On a rover's flat deck, one of these on each side carries half of a 50 kg load, which bumps can triple to 735 N a side; 300 are needed a year, for outdoor use. Measured from the vehicle's centre line and mid-length, M5 threads 2 mm below the deck's 2 mm sheet lie at 105 mm sideways and at 80 and 235 mm fore and aft. Instruments and a housing fasten from above with M5 slot nuts for 6 mm slots, the housing at 125 mm sideways, 178 mm behind and 132 mm ahead, and users want to shift them lengthwise. A hatch cover between the two sides reaches 91 mm from the centre line and, with its screws, 8 mm above the deck; loads must pass over it.

Fastening anywhere along the length calls for continuous slots, and these come ready in extruded profile. I saw it to 550 mm, drill it and anodise it. The section is 40 x 15 mm. At 15 mm high it lifts the load clear of the 8 mm hatch cover, and its inner edge, at 95 mm, clears the cover by 4 mm.

Two slots run side by side, 20 mm apart. The four deck screws go through the inner one, at 105 mm. Their heads would block sliding nuts, so the outer slot, at 125 mm, stays free from end to end for the housing and instruments.

Each screw has a 5.5 mm hole and a 9.5 mm counterbore 7 mm deep. This leaves 8 mm of metal under the head and sinks the head 2 mm below the top. Bumps put about 735 / 4 = 184 N on each screw place.

CAD program (build123d, mm):

```python
"""Rail, as it lies on the left: X forward, Z up, the vehicle's centre line toward -Y.

The origin is on the underside at mid-length, 115 mm from that centre line. The right rail is the same part, turned half round on the deck.
"""

from build123d import *

SIDES = (1, -1)
CUT = Mode.SUBTRACT
CLEAR = {3: 3.4, 4: 4.5, 5: 5.5, 6: 6.6, 8: 8.4}
RAIL_L = 550
RAIL_W = 40
RAIL_H = 15
RAIL_SCREWS = (-235, -80, 80, 235)
CELL = 20
SLOT_DEPTH = 6.5
T_SLOT = [(3.1, 0), (3.1, -1.8), (5.5, -1.8), (5.5, -3.4), (2.4, -SLOT_DEPTH)]


def symmetric(half):
    return half + [(-x, y) for x, y in half[::-1]]


def rail_section():
    with BuildSketch() as section:
        with Locations((0, RAIL_H / 2)):
            RectangleRounded(RAIL_W, RAIL_H, 1.5)
        with Locations(*[(s * CELL / 2, RAIL_H) for s in SIDES]):
            Polygon(*symmetric(T_SLOT)[::-1], align=None, mode=CUT)
        with Locations((0, 5.5)):
            RectangleRounded(8, 7, 1, mode=CUT)
    return section.sketch


with BuildPart() as rail:
    extrude(Plane.YZ * rail_section(), RAIL_L / 2, both=True)
    with Locations(*[(x, -CELL / 2, RAIL_H) for x in RAIL_SCREWS]):
        CounterBoreHole(CLEAR[5] / 2, 4.75, SLOT_DEPTH + 0.5)

result = rail.part
```
